A 0.45 kg instrument leans on a folding stand, and the stand's foot must not slip on a smooth bench when someone presses a key. Please design the gripping edge.

Measure from the stand's hinge axis. The stand is a glass-filled nylon plate, 2.4 mm thick and 116 mm wide at the foot. The foot must touch the bench at 58 mm, since this length sets the screen's angle. In use the plate leans 25 degrees from upright. A 5 N push on a top key then loads the foot with about 6.5 N downward, and pushes the instrument along the bench with 3.5 N.

When folded, the plate lies 0.1 mm from the case on one side and 0.7 mm below the plane of the case's feet on the other, so neither face may grow. You may cut the plate's edge to suit. The edge will be scraped, dropped and wetted. We need 8,000 a year.

Grip on a smooth bench calls for a soft elastomer, so I take TPE and mould it directly onto the nylon edge. That saves a gluing step and leaves no loose strip to lose.

Neither face may grow, so the sole is flush with the plate at 2.4 mm. It forms the last 3 mm of the foot over the whole 116 mm, and ends at 58 mm to keep the screen's angle.

A plain butt joint would rely on adhesion alone when the edge is scraped sideways. Seven dovetails at 18 mm spacing therefore reach 2 mm into the plate. They widen from 3.1 to 5 mm, so the sole can't be pulled off the edge without tearing or squeezing them through. They also give the melt more surface to bond to.

The part in CadQuery (millimetres):

```python
"""Stand sole. Moulded onto the stand's edge, and keyed to it by dovetails."""

import math
import cadquery as cq

TILT, LIFT, SWING = 45, 50.4, 70
HINGE_Y = 21
HINGE_Z = -19.1
STAND_W, STAND_IN, STAND_OUT, SOLE = 116, 2, 4.4, 3
LEAN = math.radians(TILT + SWING - 90)
STAND_L = round((LIFT + HINGE_Y * math.sin(math.radians(TILT)) + HINGE_Z * math.cos(math.radians(TILT)) + STAND_IN * math.sin(LEAN)) / math.cos(LEAN), 1)
THICK = STAND_OUT - STAND_IN

# The strip along the stand's edge, with the stand's rounded corners
sole = (
    cq.Workplane("XY", origin=(0, -STAND_L, -STAND_OUT))
    .box(STAND_W, SOLE, THICK, centered=(True, False, False))
    .edges("|Z and <Y")
    .fillet(1)
)

# Dovetails, 5 wide at the top and narrower at the root
root = 5 - 2 * 2 * math.tan(math.radians(115 - 90))
dovetail = (
    cq.Workplane("XY", origin=(0, SOLE - STAND_L, -STAND_OUT))
    .polyline([(-root / 2, 0), (root / 2, 0), (5 / 2, 2), (-5 / 2, 2)])
    .close()
    .extrude(THICK)
)
for i in range(-3, 4):
    sole = sole.union(dovetail.translate((18 * i, 0, 0)))

result = sole
```
